Please design the front cover for the cooling-air inlet of a crop-spraying drone. It keeps straw and leaves out and holds the filter pads in.

It sits in a recess in the white nose shell, 100.3 mm wide and 30.3 high where the part goes. From the recess's centre, two screw bosses stand at x = ±44 mm, for 2.9 mm tapping screws. Their ends lie flush with the front of the filter stack, which is 80 × 30 mm. In front of them there is 4 mm of depth, at the lower edge, before the part would stand out of the nose.

The rotors' fans draw 3.6 L/s through it. Expect spray mist, sun, and the odd knock from a boot. One per drone, 5,000 a year.

Air area comes first. Eleven upright slots of 5.4 × 24 mm at 7 mm pitch span 75 mm, just inside the 80 mm filter. At their narrow front they leave about 1,350 mm², so 3.6 L/s passes at 2.7 m/s. Bars of 1.6 mm remain between the slots, and straw lying across them stays outside.

The plate is 99.6 × 29.6 × 3 mm, which leaves about 0.35 mm a side in the recess and keeps it below the nose's surface. Its flat back rests on both bosses and on the filter stack, so the same two screws, in 3.2 mm holes, hold both.

It is moulded in PC-ABS, which takes knocks. The core forms the slots, so they and the rim have 2° of draft and the part is a plain open-and-shut moulding without slides.

CAD program (FreeCAD, mm):

```python
"""Grille."""

import math
import FreeCAD as App
import Part
from FreeCAD import Vector

DRAFT = 1  # degrees, on moulded faces
PILOT_CLEAR = 3.2
INLET_W = 100
INLET_Z = (396, 426)
GRILLE_T = 3
GRILLE_SCREW_X = 44
SLOTS, SLOT_PITCH, SLOT_W, SLOT_H = 11, 7, 5.4, 24


def rect(width, height, radius, z):
    """A centred rectangular wire with rounded corners, at height z."""
    x, y = width / 2, height / 2
    cx, cy = x - radius, y - radius
    up = Vector(0, 0, 1)
    return Part.Wire([
        Part.makeCircle(radius, Vector(cx, cy, z), up, 0, 90),
        Part.makeLine(Vector(cx, y, z), Vector(-cx, y, z)),
        Part.makeCircle(radius, Vector(-cx, cy, z), up, 90, 180),
        Part.makeLine(Vector(-x, cy, z), Vector(-x, -cy, z)),
        Part.makeCircle(radius, Vector(-cx, -cy, z), up, 180, 270),
        Part.makeLine(Vector(-cx, -y, z), Vector(cx, -y, z)),
        Part.makeCircle(radius, Vector(cx, -cy, z), up, 270, 360),
        Part.makeLine(Vector(x, -cy, z), Vector(x, cy, z)),
    ])


def prism(width, height, z0, z1, lean, radius):
    """A rectangle at z0 with rounded corners, extruded to z1 and narrowing by its lean, the draft."""
    inset = abs(z1 - z0) * math.tan(math.radians(lean))
    return Part.makeLoft([
        rect(width, height, radius, z0),
        rect(width - 2 * inset, height - 2 * inset, radius - inset, z1),
    ], True, True)


INLET_H = INLET_Z[1] - INLET_Z[0]

grille = prism(INLET_W - 0.4, INLET_H - 0.4, 0, GRILLE_T, 2 * DRAFT, 2)

slot = prism(SLOT_W, SLOT_H, 0, GRILLE_T, 2 * DRAFT, 1)
cuts = [slot.translated(Vector((i - (SLOTS - 1) / 2) * SLOT_PITCH, 0, 0)) for i in range(SLOTS)]
for x in (-GRILLE_SCREW_X, GRILLE_SCREW_X):
    cuts.append(Part.makeCylinder(PILOT_CLEAR / 2, GRILLE_T, Vector(x, 0, 0)))

result = grille.cut(cuts)
Part.show(result)
```
